The robot's first arm links shoulder and elbow outputs, 200 mm apart. Heights are above the column's top.

Both outputs: Ø60 hub, Ø30 x 4 pilot, eight M4 threads on Ø45, a 4 mm dowel on the same circle. With the arm along -y, the dowel stands 8.6 behind the axis, at x = 20.8 on the shoulder and x = -20.8 on the elbow.
- Shoulder hub faces up at 50. Fixed rings round it: Ø116 to 11, Ø100 to 33, Ø95 to 44.
- Elbow hub faces down at 9. Rings above it: Ø100 down to 26, Ø95 to 15.

The second arm sweeps overhead: stay below 34 within 61 mm of the elbow axis, below 53 elsewhere, below 60 within 45 mm of the shoulder axis. Its two M8 stop heads hang to 45, 76 mm from the elbow axis, and meet the elbow's stop.

M8 stop screws, on the centre line 76 mm from each axis: shoulder's hangs from 2, elbow's stands on 44.

At each joint's zero a 4 x 8 key stands in two facing notches, 4 wide and 3 deep. The neighbours' are in the column's top behind the shoulder, and in the second arm's underside at 34 in front of the elbow; the arm's faces there lie at 2 and 32.

Lids hide the hub screws: above, a Ø72.7 ring gripping a 70 x 1.5 O-ring at 54.5; below, a flush disc Ø100 x 3 with three M3 screws on Ø87.

Loads: 73 N m about the shoulder, 120 N m tilting at the elbow. 2,000 yearly.

With the second arm at right angles, the 120 N m twist the waist, which is about 74 mm wide and only 26 high. A closed box with 5.5 mm walls takes that at 120,000 / (2 x 1,400 x 5.5) = 7.8 MPa; an open channel of that height would be far softer.

A closed hollow needs a sand core, so the arm is a gravity die casting in A356. The core is held through two ports into the shoulder pocket and one into the elbow pocket.

Both joints sink into stepped pockets, milled Ø102 and Ø61; the shoulder's has a Ø96.6 step between them and a Ø118 mouth. They clear the fixed rings by about 1 mm. A 7 mm web at each end carries the hub's screws.

Above the shoulder stands a Ø72.3 boss with the O-ring's groove. Under the elbow, a shallow room hides the screw heads behind a 3 mm recess. The stop screws get solid metal: a pillar left in the core's room, and a conical boss.

CAD program (FreeCAD, mm):

```python
"""First arm. The origin is on the shoulder's axis at floor level, 231 below the column's top; the arm points along -y."""

import FreeCAD as App
import Part
from FreeCAD import Vector
import math

UPPER_ARM = 200
LEAD_IN = 0.5
PITCH = {3: 0.5, 4: 0.7, 5: 0.8, 8: 1.25}
CLEAR = {3: 3.4, 4: 4.5, 5: 5.5, 8: 9}
JOINT_DOWEL_D = 4
ZERO_NOTCH_W, ZERO_NOTCH_DEPTH = 4, 3  # two face each other across a joint at its zero, for a 4 x 8 setting key
COLUMN_TOP = 231
BEARING_W = 15
BEARING_INNER_PCD = 45
HOUSING_LIP = 4
HOUSING_SEAT = -29
HUB_D = 60
HUB_T = 6
HUB_PILOT = 30
SHOULDER_Z, ELBOW_Z = COLUMN_TOP - HOUSING_SEAT, 261
ARM_LOW, ARM_LEDGE, ARM_TOP, ARM_WAIST_TOP, ELBOW_LOW, ELBOW_TOP = 233, 280, 296, 259, 224.5, 263
SHOULDER_R, ELBOW_R, WAIST_R, ARM_EDGE, ARM_LOW_EDGE, ELBOW_EDGE, ELBOW_EDGE_R, ELBOW_TOP_EDGE = 64, 61.5, 150, 4, 2.5, 8, 6, 1
ARM_FALL, ARM_FALL_R = (-25, -115), 120
ARM_WALL, ARM_CORE_R, ARM_PILLAR_D = 5.5, 3, 18  # the waist is a closed box
SHOULDER_PORT, SHOULDER_PORT_AT, ELBOW_PORT, ELBOW_PORT_Z = (16, 13), (21, 254), (40, 7), 249.5  # its sand core is held through these
FLANGE_ROOM = (118, 11)
STACK_ROOM = 102
BEARING_ROOM = 96.6
HUB_ROOM = 61
ARM_WEB = 7
TURRET_R, TURRET_TOP_R, TURRET_KNEE, TURRET_TOP, TURRET_BOSS_D = 52.4, 48.5, 276.5, 283, 72.3  # under the upper lid
DOME_GROOVE_Z = 284.5
DOME_GROOVE_D = 70.1
DOME_GROOVE_W = 2
ELBOW_LID_D, ELBOW_LID_T, LID_PLAY, ELBOW_LID_ROOM, ELBOW_LID_PCD, ELBOW_LID_BOSS_R = 100, 3, 0.4, 95, 87, 5  # flush in the drum's underside
STOP_R = 76
ELBOW_STOP_Z = 275
STOP_THREAD = 13.5
ELBOW_BOSS_D = (26, 19)  # at its root and its top
SEAM = 307
UP, DOWN = Vector(0, 0, 1), Vector(0, 0, -1)


def tan(angle):
    return math.tan(math.radians(angle))


def polar(radius, angle, centre=(0, 0)):
    return centre[0] + radius * math.cos(math.radians(angle)), centre[1] + radius * math.sin(math.radians(angle))


def circle_of(pcd, count, start=0, centre=(0, 0)):
    return [polar(pcd / 2, start + 360 * k / count, centre) for k in range(count)]


def both_sides(*points):
    return [(side * x, y) for x, y in points for side in (1, -1)]


def places(points, z):
    return [Vector(x, y, z) for x, y in points]


def flipped(point):
    return Vector(-point.x, point.y, point.z)


def meet(c1, r1, c2, r2):
    """Where two level circles cross, on the left of the way from the first centre to the second."""
    way = c2 - c1
    length = way.Length
    along = (r1 * r1 - r2 * r2 + length * length) / (2 * length)
    way.normalize()
    return c1 + way * along + Vector(-way.y, way.x, 0) * math.sqrt(r1 * r1 - along * along)


def touch(c1, r1, c2, r2):
    """Where two circles touch from outside."""
    return c1 + (c2 - c1) * (r1 / (r1 + r2))


def line(start, end):
    return Part.LineSegment(start, end).toShape()


def arc(centre, start, end):
    """The shorter arc round a centre."""
    way = (start - centre) + (end - centre)
    way.normalize()
    return Part.Arc(start, centre + way * (start - centre).Length, end).toShape()


def bore(part, points, d, depth, way):
    return part.cut([Part.makeCylinder(d / 2, depth, p, way) for p in points])


def tap(part, points, d, depth, way):
    """A blind thread; the tap drill goes three pitches deeper."""
    part = bore(part, points, d, depth, way)
    return bore(part, points, d - PITCH[d], depth + 3 * PITCH[d], way)


def seat(part, point, d, depth, way):
    """A bore with a lead-in at its mouth."""
    part = bore(part, [point], d, depth, way)
    return part.cut(Part.makeCone(d / 2 + LEAD_IN, d / 2, LEAD_IN, point, way))


def slot(start, end, width, way):
    """A slot between two centres, extruded along way."""
    out = end - start
    out.normalize()
    out = out * (width / 2)
    side = way.cross(out)
    side.normalize()
    side = side * (width / 2)
    wire = Part.Wire([
        line(start + side, end + side),
        Part.Arc(end + side, end + out, end - side).toShape(),
        line(end - side, start - side),
        Part.Arc(start - side, start - out, start + side).toShape(),
    ])
    return Part.Face(wire).extrude(way)


def rounded(origin, right, corners):
    """An upright outline; a corner with a third number is rounded to that radius."""
    points = [origin + right * c[0] + UP * c[1] for c in corners]
    bends = []
    for k, (u, v, *radius) in enumerate(corners):
        p = points[k]
        if not radius:
            bends.append([p])
            continue
        r = radius[0]
        a, b = points[k - 1] - p, points[(k + 1) % len(points)] - p
        a.normalize()
        b.normalize()
        half = a.getAngle(b) / 2
        inward = a + b
        inward.normalize()
        reach = r / math.tan(half)
        bends.append([p + a * reach, p + inward * (r / math.sin(half) - r), p + b * reach])
    edges = []
    for k, bend in enumerate(bends):
        edges.append(line(bends[k - 1][-1], bend[0]))
        if len(bend) == 3:
            edges.append(Part.Arc(*bend).toShape())
    return Part.Face(Part.Wire(edges))


def turned(centre, corners):
    """An outline (r, z) turned round an upright axis."""
    return rounded(centre, Vector(1, 0, 0), corners).revolve(centre, UP, 360)


def crest(part, over):
    """The edges above a height where a roof meets a wall."""
    roofs = []
    for f in part.Faces:
        u0, u1, v0, v1 = f.ParameterRange
        if f.BoundBox.ZMin > over and abs(f.normalAt((u0 + u1) / 2, (v0 + v1) / 2).z) > 0.3:
            roofs.append(f)
    return [e for e in part.Edges if sum(any(e.isSame(other) for other in f.Edges) for f in roofs) == 1]


def edges_at(part, z):
    """The edges that lie level at a height."""
    return [e for e in part.Edges if abs(e.CenterOfMass.z - z) < 0.01]


SHOULDER_BUFFER, ELBOW_BUFFER = [(0, -STOP_R)], [(0, STOP_R - UPPER_ARM)]
OUTPUT_HOLES = circle_of(BEARING_INNER_PCD, 8)
HUB_DOWEL = polar(BEARING_INNER_PCD / 2, 22.5)
ARM_DOWELS = [HUB_DOWEL, (-HUB_DOWEL[0], HUB_DOWEL[1] - UPPER_ARM)]
ZERO_LINE = [(0, SHOULDER_R + ZERO_NOTCH_W), (0, STACK_ROOM / 2 - ZERO_NOTCH_W)]  # from outside inward: behind the shoulder, and in front of the elbow
SHOULDER_NOTCH = places(ZERO_LINE, ARM_LOW)
ELBOW_NOTCH = places([(x, -UPPER_ARM - y) for x, y in ZERO_LINE], ELBOW_TOP)
ELBOW_LID_HOLES = circle_of(ELBOW_LID_PCD, 3, 30)


def round_about(centre, points):
    return [(centre[0] + x, centre[1] + y) for x, y in points]


def waist_centre(z):
    """The centre of the hollow arc on the +x side."""
    return meet(Vector(0, 0, z), SHOULDER_R + WAIST_R, Vector(0, -UPPER_ARM, z), ELBOW_R - 0.8 + WAIST_R)


def arm_plan(z):
    """Two hubs, joined by a hollow arc on each side."""
    inset = (z - ARM_LOW) * tan(1.2)
    r1, r2, r3 = SHOULDER_R - inset, ELBOW_R - 0.8 - inset, WAIST_R + inset
    waist = waist_centre(z)
    near = touch(Vector(0, 0, z), r1, waist, r3)
    far = touch(Vector(0, -UPPER_ARM, z), r2, waist, r3)
    return Part.Wire([
        Part.Arc(near, Vector(0, r1, z), flipped(near)).toShape(),
        arc(flipped(waist), flipped(near), flipped(far)),
        Part.Arc(flipped(far), Vector(0, -UPPER_ARM - r2, z), far).toShape(),
        arc(waist, far, near),
    ])


def over_arm(lift=0):
    """All that lies over the arm's back, which falls from the shoulder to the elbow."""
    rear, front, high, low = 2 * SHOULDER_R, -UPPER_ARM - 2 * ELBOW_R, ARM_LEDGE + lift, ARM_WAIST_TOP + lift
    side = rounded(Vector(-2 * SHOULDER_R, 0, 0), Vector(0, 1, 0),
                   [(rear, high), (ARM_FALL[0], high, ARM_FALL_R), (ARM_FALL[1], low, ARM_FALL_R), (front, low), (front, SEAM + ARM_LOW), (rear, SEAM + ARM_LOW)])
    return side.extrude(Vector(4 * SHOULDER_R, 0, 0))


SHOULDER_FACE, ELBOW_FACE = SHOULDER_Z + BEARING_W + HUB_T, ELBOW_Z - BEARING_W - HUB_T
STACK_CLEAR = HUB_T - 1  # from the hub's face to the floor of the pocket round the bearing
STACK_STEP = SHOULDER_Z + HOUSING_LIP + 1
TURRET_BOSS_TOP = SHOULDER_FACE + ARM_WEB


def arm_outside():
    arm = Part.makeLoft([arm_plan(ARM_LOW), arm_plan(ARM_TOP)], True, True)
    arm = arm.cut(over_arm())
    arm = arm.makeFillet(ARM_EDGE, crest(arm, ARM_LOW + 1))
    arm = arm.makeFillet(ARM_LOW_EDGE, edges_at(arm, ARM_LOW))
    arm = arm.fuse(turned(Vector(0, 0, 0), [(0, STACK_STEP), (TURRET_R + 0.4, STACK_STEP), (TURRET_R, TURRET_KNEE, 6), (TURRET_TOP_R, TURRET_TOP, 3), (0, TURRET_TOP)]))
    arm = arm.cut(Part.makeBox(4 * SHOULDER_R, 2 * ELBOW_R, SEAM, Vector(-2 * SHOULDER_R, -UPPER_ARM - 2 * ELBOW_R, 0)))
    drum = [(0, ELBOW_LOW), (ELBOW_R - ELBOW_EDGE, ELBOW_LOW, ELBOW_EDGE_R), (ELBOW_R, ELBOW_LOW + ELBOW_EDGE + 0.4, ELBOW_EDGE_R), (ELBOW_R - 0.6, ELBOW_TOP, ELBOW_TOP_EDGE), (0, ELBOW_TOP)]
    arm = arm.fuse(turned(Vector(0, -UPPER_ARM, 0), drum))
    root = places(ELBOW_BUFFER, ARM_WAIST_TOP - 1)[0]
    arm = arm.fuse(Part.makeCone(ELBOW_BOSS_D[0] / 2, ELBOW_BOSS_D[1] / 2, ELBOW_STOP_Z - ARM_WAIST_TOP + 1, root))
    return arm.removeSplitter()


def waist_plan(z):
    inset = (z - ARM_LOW) * tan(1.2)
    shoulder, elbow, waist = Vector(0, 0, z), Vector(0, -UPPER_ARM, z), waist_centre(z)
    shoulder_r = FLANGE_ROOM[0] / 2 + ARM_WALL + inset
    elbow_r = STACK_ROOM / 2 + ARM_WALL + inset
    waist_r = WAIST_R + ARM_WALL + inset
    pillar_r = ARM_PILLAR_D / 2 + inset  # round the stop screw
    r = ARM_CORE_R + 1 - inset
    # centres of the rounded corners
    a = Vector(pillar_r + r, -math.sqrt((shoulder_r + r) ** 2 - (pillar_r + r) ** 2), z)
    b = meet(waist, waist_r + r, shoulder, shoulder_r + r)
    c = meet(elbow, elbow_r + r, waist, waist_r + r)
    right = [
        Vector(pillar_r, -STOP_R, z),
        Vector(pillar_r, a.y, z),
        touch(shoulder, shoulder_r, a, r),
        touch(shoulder, shoulder_r, b, r),
        touch(waist, waist_r, b, r),
        touch(waist, waist_r, c, r),
        touch(elbow, elbow_r, c, r),
    ]
    left = [flipped(p) for p in right]
    centres = [a, shoulder, b, waist, c]
    edges = [line(right[0], right[1])]
    for k, centre in enumerate(centres):
        edges.append(arc(centre, right[k + 1], right[k + 2]))
    edges.append(arc(elbow, right[-1], left[-1]))
    for k in reversed(range(len(centres))):
        edges.append(arc(flipped(centres[k]), left[k + 2], left[k + 1]))
    edges.append(line(left[1], left[0]))
    edges.append(Part.Arc(left[0], Vector(0, -STOP_R - pillar_r, z), right[0]).toShape())
    return Part.Wire(edges)


def port(x, y, z, length, width):
    half = (length - width) / 2
    return slot(Vector(x - half, y, z), Vector(x + half, y, z), width, Vector(0, STOP_R - HUB_D / 2, 0))


def waist_room():
    """The hollow in the waist, with its ports into both joints."""
    low = ARM_LOW + ARM_WALL
    room = Part.makeLoft([waist_plan(low), waist_plan(low + ARM_LEDGE - ARM_LOW)], True, True)
    room = room.cut(over_arm(-ARM_WALL))
    room = room.makeFillet(ARM_CORE_R, crest(room, low + 1) + edges_at(room, low))
    for x, z in both_sides(SHOULDER_PORT_AT):
        room = room.fuse(port(x, -STOP_R, z, *SHOULDER_PORT))
    room = room.fuse(port(0, HUB_D / 2 - UPPER_ARM, ELBOW_PORT_Z, *ELBOW_PORT))
    return room.removeSplitter()


def elbow_lid_plan(z):
    inset = (z - ELBOW_LOW) * tan(3)
    centre = Vector(0, -UPPER_ARM, z)
    room_r, boss_r, r = ELBOW_LID_ROOM / 2 - inset, ELBOW_LID_BOSS_R + 1 + inset, ARM_CORE_R + 1 - inset
    bosses = []
    for hole in places(round_about((0, -UPPER_ARM), ELBOW_LID_HOLES), z):
        before = meet(hole, boss_r + r, centre, room_r - r)
        after = meet(centre, room_r - r, hole, boss_r + r)
        points = [
            centre + (before - centre) * (room_r / (room_r - r)),
            touch(hole, boss_r, before, r),
            touch(hole, boss_r, after, r),
            centre + (after - centre) * (room_r / (room_r - r)),
        ]
        bosses.append((before, hole, after, points))
    edges = []
    for k, (before, hole, after, points) in enumerate(bosses):
        edges.append(arc(centre, bosses[k - 1][3][3], points[0]))
        edges.append(arc(before, points[0], points[1]))
        edges.append(arc(hole, points[1], points[2]))
        edges.append(arc(after, points[2], points[3]))
    return Part.Wire(edges)


def elbow_lid_room():
    """Round the heads of the elbow's screws, with a boss for each screw of the lid."""
    top = ELBOW_FACE - ARM_WEB - 1
    room = Part.makeLoft([elbow_lid_plan(ELBOW_LOW), elbow_lid_plan(top)], True, True)
    return room.makeFillet(2, edges_at(room, top))


elbow = (0, -UPPER_ARM)
under_shoulder, over_elbow, under_elbow = places([(0, 0)], ARM_LOW), places([elbow], ELBOW_TOP), places([elbow], ELBOW_LOW)
arm = arm_outside()
boss, floor, groove_top = TURRET_BOSS_D / 2, DOME_GROOVE_D / 2, DOME_GROOVE_Z + DOME_GROOVE_W
arm = arm.fuse(turned(Vector(0, 0, 0), [(0, TURRET_TOP), (boss, TURRET_TOP), (boss, DOME_GROOVE_Z), (floor, DOME_GROOVE_Z), (floor, groove_top), (boss, groove_top),
                                        (boss, TURRET_BOSS_TOP - LEAD_IN), (boss - LEAD_IN, TURRET_BOSS_TOP), (0, TURRET_BOSS_TOP)])).removeSplitter()
arm = arm.cut(waist_room())
arm = arm.cut(elbow_lid_room())
arm = bore(arm, under_shoulder, *FLANGE_ROOM, UP)
arm = bore(arm, under_shoulder, STACK_ROOM, STACK_STEP - ARM_LOW, UP)
arm = bore(arm, under_shoulder, BEARING_ROOM, SHOULDER_FACE - STACK_CLEAR - ARM_LOW, UP)
arm = bore(arm, under_shoulder, HUB_ROOM, SHOULDER_FACE - ARM_LOW, UP)
arm = seat(arm, Vector(0, 0, SHOULDER_FACE), HUB_PILOT, ARM_WEB, UP)
arm = bore(arm, places(OUTPUT_HOLES, SHOULDER_FACE), CLEAR[4], ARM_WEB, UP)
arm = bore(arm, over_elbow, STACK_ROOM, ELBOW_TOP - ELBOW_FACE - STACK_CLEAR, DOWN)
arm = bore(arm, over_elbow, HUB_ROOM, ELBOW_TOP - ELBOW_FACE, DOWN)
arm = seat(arm, Vector(*elbow, ELBOW_FACE), HUB_PILOT, ARM_WEB, DOWN)
arm = bore(arm, places(round_about(elbow, OUTPUT_HOLES), ELBOW_FACE), CLEAR[4], ARM_WEB, DOWN)
arm = bore(arm, under_elbow, HUB_ROOM, ELBOW_FACE - ARM_WEB - ELBOW_LOW, UP)
arm = bore(arm, under_elbow, ELBOW_LID_D + LID_PLAY, ELBOW_LID_T, UP)
arm = tap(arm, places(round_about(elbow, ELBOW_LID_HOLES), ELBOW_LOW + ELBOW_LID_T), 3, 8.5, UP)
arm = tap(arm, places(ELBOW_BUFFER, ELBOW_STOP_Z), 8, STOP_THREAD, DOWN)
arm = tap(arm, places(SHOULDER_BUFFER, ARM_LOW), 8, STOP_THREAD, UP)
arm = bore(arm, places(ARM_DOWELS[:1], SHOULDER_FACE), JOINT_DOWEL_D, ARM_WEB, UP)
arm = bore(arm, places(ARM_DOWELS[1:], ELBOW_FACE), JOINT_DOWEL_D, ARM_WEB, DOWN)
for ends, way in ((SHOULDER_NOTCH, UP), (ELBOW_NOTCH, DOWN)):
    arm = arm.cut(slot(ends[0], ends[1], ZERO_NOTCH_W, way * ZERO_NOTCH_DEPTH))

result = arm
Part.show(result)
```
